- Closes the top, right side and rear of a mains supply's case, 73.5 × 185 × 40 mm, and lets in 4.5 l/s of cooling air at the rear.
- Datum: rear left lower corner; x right, y forward, z up.
- The base has a left ledge at z 38–39 with notches 7.5 long from y 6.3, 55.5 and 128.8. Its floor has slots from the right edge, 4.2 deep at y 10.7–20.3 and 7.7 deep at y 90.7–100.3; the deeper one runs on to y 103.8 at x 65.8–68.6. Lips just inside the cover's wall reach back over the front end of both slots, from z 1.9 up, and hold the claws down. A standoff is clinched in the floor at (65, 6.5).
- M2.5 threads: top (4.6, 180.3); right y 152.4, z 21.
- The base's cheek fills the right side ahead of y 147.5: up to z 13.4 at first, from y 157.3 up to z 18.6, then on a slope to z 28.5 at y 170.4 and level to the front. Its lug, behind the cover's wall, has the right thread.
- A board edge leaves the rear at z 8–9.6.
- Fan, full height: x 31.2–71.2, y 156–184, corners R3 or more.
- The mains inlet's upper snap lies under the top at x 18.3, just behind the front panel (y 184–185).
- Four earthing fingers, 4 wide, pitch 8.8 about x 35.5, rise through the top at y 131.5–142. Their strip is riveted under the top at (26.3, 126.5) and (44.7, 126.5).
- Must come off for repair. Yearly need: 20,000.

Galvanised steel, 1 mm, from a progressive die: top, right wall and rear grille are one blank, so there are few seams to close.

To keep the screws to two, the cover hooks on. Three hooks drop through the ledge's notches and two claws into the floor's slots. A 3.8 slide forward brings the hooks' toes 0.2 under the ledge. The screws, countersunk flush, then stop it from sliding back.

The grille has 15 windows of 11 × 6.3. The top row runs on into the bend. Below the bend about 900 mm² is open, so 4.5 l/s enters at 5 m/s. The grille ends at z = 14.2, above the board's edge. A return flange, riveted inside the right wall, ties its free corner.

The top is cut away over the fan, which is as tall as the case. Four windows, each 1 mm wider than its finger, let the earthing fingers through.

The model, in CadQuery:

```python
"""Cover."""

import math
import cadquery as cq

W, L, H = 73.5, 185, 40
T, R = 1, 0.8  # sheet, inside radius of its bends
BEND = T + R
GAP, RELIEF, CORNER = 0.2, 1, 0.5  # seams, bend reliefs, corners of the blanks
NOTCH_Y = (6.3, 55.5, 128.8)
NOTCH_L = 7.5
HOOK_X, HOOK_STEM, HOOK_TOE, HOOK_Z = 1.4, 3.2, 3.5, (35.2, H - 2 * T - GAP)
CLAW_Y, CLAW_L = (14.7, 94.7), 5.4  # the right wall's claws in the floor
CLAW_REACH, CLAW_TOE = (4, 7.5), 2.5  # the front claw has a toe; the rear one keeps clear of a standoff
CHEEK = [(147.5, 0), (147.5, 13.4), (157.3, 13.4), (157.3, 18.6), (170.4, 28.5), (L, 28.5)]  # seam in the right wall
TOP_SCREW, SIDE_SCREW = (4.6, 180.3), (152.4, 21)
CASE_HOLE = 2.7
CASE_SINK = 4
RIVET_HOLE = 2.1
RIVET_HEAD = 3.3
GRILLE_RIVET = (5.6, 19)
GRILLE_Z, RETURN_H, RETURN_L = 14.2, 10, 9
WINDOW, WINDOW_R, WINDOW_PITCH, WINDOW_Z, WINDOWS = (11, 6.3), 1.2, (13.6, 8.2), 20.8, (5, 3)
WINDOW_WRAP = 50
PANEL_Y = L - T
FAN_X = 51.2
FAN_S = 40
FAN_L = 28
FAN_BACK = PANEL_Y - FAN_L
INLET_X = 18.3
FINGER_X, FINGER_PITCH, FINGER_W, FINGERS = 35.5, 8.8, 4, 4
FINGER_Y = (131.5, 137, 142)
SPRING_RIVETS = [(FINGER_X - 9.2, 126.5), (FINGER_X + 9.2, 126.5)]


def across(y):
    """The plane at y on which x and z are drawn; it extrudes toward the front with a negative amount."""
    return cq.Workplane("XZ", origin=(0, y, 0))


def block(x0, x1, y0, y1, z0, z1):
    """A box between its faces."""
    return cq.Workplane("XY").box(x1 - x0, y1 - y0, z1 - z0, centered=False).translate((x0, y0, z0))


def opening(x0, x1, y0, y1):
    """The room of a cut-out in the top, with rounded corners."""
    return block(x0, x1, y0, y1, H - T, H).edges("|Z").fillet(CORNER)


def folded(plane, line, width):
    """A strip of sheet along its middle line, bent square at its corner."""
    start, corner, end = [cq.Vector(*point) for point in line]
    u, v = (corner - start).normalized(), (end - corner).normalized()
    centre = corner + (v - u) * (R + T / 2)
    middle = (u - v).normalized()
    return (
        plane.polyline([start + v * (T / 2), start - v * (T / 2), centre - v * BEND])
        .threePointArc(centre + middle * BEND, centre + u * BEND)
        .polyline([end + u * (T / 2), end - u * (T / 2), centre + u * R], includeCurrent=True)
        .threePointArc(centre + middle * R, centre - v * R)
        .close()
        .extrude(width)
    )


FAN_ROOM = (FAN_X - FAN_S / 2 - GAP, W - BEND - T, FAN_BACK - 2 * GAP, L + 2)  # it leaves the bends a leg, beside the fan's round corners
TOE_X = W - CLAW_REACH[1]

top, wall, edge = H - T / 2, W - T / 2, 0.6

# top and right wall
cover = (
    folded(across(BEND + GAP), [(edge, top), (wall, top), (wall, 0)], -(L - BEND - GAP))
    .union(block(W - T, W, T + GAP, BEND + GAP, 0, H - BEND - CORNER))
    .union(block(W - T, W, 0, BEND, 0, GRILLE_Z - GAP))
)
cheek = [(y - GAP * (y < L), z) for y, z in CHEEK] + [(L, 0)]
cover = cover.cut(cq.Workplane("YZ", origin=(W - T, 0, 0)).polyline(cheek).close().extrude(T))
for y in CLAW_Y:
    cover = cover.cut(block(W - T, W, y - RELIEF, y + CLAW_L + RELIEF, 0, BEND + CORNER))

# claws that lie in the floor
for y, reach in zip(CLAW_Y, CLAW_REACH):
    cover = cover.union(folded(across(y), [(wall, 3), (wall, T / 2), (W - reach, T / 2)], -CLAW_L))
cover = cover.union(block(TOE_X, TOE_X + CLAW_TOE, CLAW_Y[1], CLAW_Y[1] + CLAW_L + HOOK_TOE, 0, T))

# grille, with its return flange inside the wall
grille_x = (T + GAP, W - T - BEND - CORNER)
cover = (
    cover.union(
        folded(
            cq.Workplane("YZ", origin=(grille_x[0], 0, 0)),
            [(3, top), (T / 2, top), (T / 2, GRILLE_Z)],
            grille_x[1] - grille_x[0],
        )
    )
    .union(block(grille_x[1], W - T - GAP, 0, T, GRILLE_Z + RETURN_H + RELIEF, H - BEND - RELIEF))
    .union(
        folded(
            cq.Workplane("XY", origin=(0, 0, GRILLE_Z)),
            [(W - 5, T / 2), (wall - T - 0.03, T / 2), (wall - T - 0.03, RETURN_L)],
            RETURN_H,
        )
    )
)
windows = (
    cq.Workplane("XZ", origin=(W / 2, 0, WINDOW_Z + WINDOW_PITCH[1]))
    .rarray(*WINDOW_PITCH, *WINDOWS)
    .rect(*WINDOW)
    .extrude(-BEND)
    .edges("|Y")
    .fillet(WINDOW_R)
    .cut(block(0, W, -1, BEND + 1, H - BEND, H + 2))
)
cover = cover.cut(windows)
for k in range(-2, 3):  # the top row runs on into the bend
    cover = cover.cut(
        cq.Workplane("YZ", origin=(W / 2 + k * WINDOW_PITCH[0], 0, 0))
        .polyline([
            (BEND, H - BEND),
            (-1, H - BEND),
            (-1, H - BEND + (BEND + 1) * math.tan(math.radians(WINDOW_WRAP))),
        ])
        .close()
        .extrude(WINDOW[0] / 2, both=True)
    )

# cut-outs for fan, inlet's snap, spring fingers and hooks
fingers = (
    cq.Workplane("XY", origin=(FINGER_X, (FINGER_Y[0] + FINGER_Y[2]) / 2, H))
    .rarray(FINGER_PITCH, 1, FINGERS, 1)
    .rect(FINGER_W + 1, FINGER_Y[2] - FINGER_Y[0] + 2)
    .extrude(-T)
    .edges("|Z")
    .fillet(CORNER)
)
cover = (
    cover.cut(opening(*FAN_ROOM))
    .cut(opening(INLET_X - 2.5, INLET_X + 2.5, L - 2, L + 1))
    .cut(fingers)
)
for y in NOTCH_Y:
    cover = cover.cut(
        opening(-1, HOOK_X + BEND + CORNER, y + NOTCH_L - HOOK_STEM - 0.1 - RELIEF, y + NOTCH_L + HOOK_TOE + RELIEF)
    )

# hooks, whose toes lie under the ledge
low, high = HOOK_Z
for y in NOTCH_Y:
    y += NOTCH_L - 0.1
    stem = folded(across(y - HOOK_STEM), [(5, top), (HOOK_X + T / 2, top), (HOOK_X + T / 2, low)], -HOOK_STEM)
    toe = (
        cq.Workplane("YZ", origin=(HOOK_X, 0, 0))
        .polyline([(y, low), (y + HOOK_TOE, low), (y + HOOK_TOE, high - 0.6), (y + HOOK_TOE - 1.5, high), (y, high)])
        .close()
        .extrude(T)
    )
    cover = cover.union(stem).union(toe)

# countersunk holes for screws and rivets
on_top = cq.Workplane("XY", origin=(0, 0, H))
on_right = cq.Workplane("YZ", origin=(W, 0, 0))
cover = cover.copyWorkplane(on_top).pushPoints([TOP_SCREW]).cskHole(CASE_HOLE, CASE_SINK, 90, 3 * T)
cover = cover.copyWorkplane(on_right).pushPoints([SIDE_SCREW]).cskHole(CASE_HOLE, CASE_SINK, 90, 3 * T)
cover = cover.copyWorkplane(on_top).pushPoints(SPRING_RIVETS).cskHole(RIVET_HOLE, RIVET_HEAD, 90, 3 * T)
cover = cover.copyWorkplane(on_right).pushPoints([GRILLE_RIVET]).cskHole(RIVET_HOLE, RIVET_HEAD, 90, 3 * T)

result = cover
```
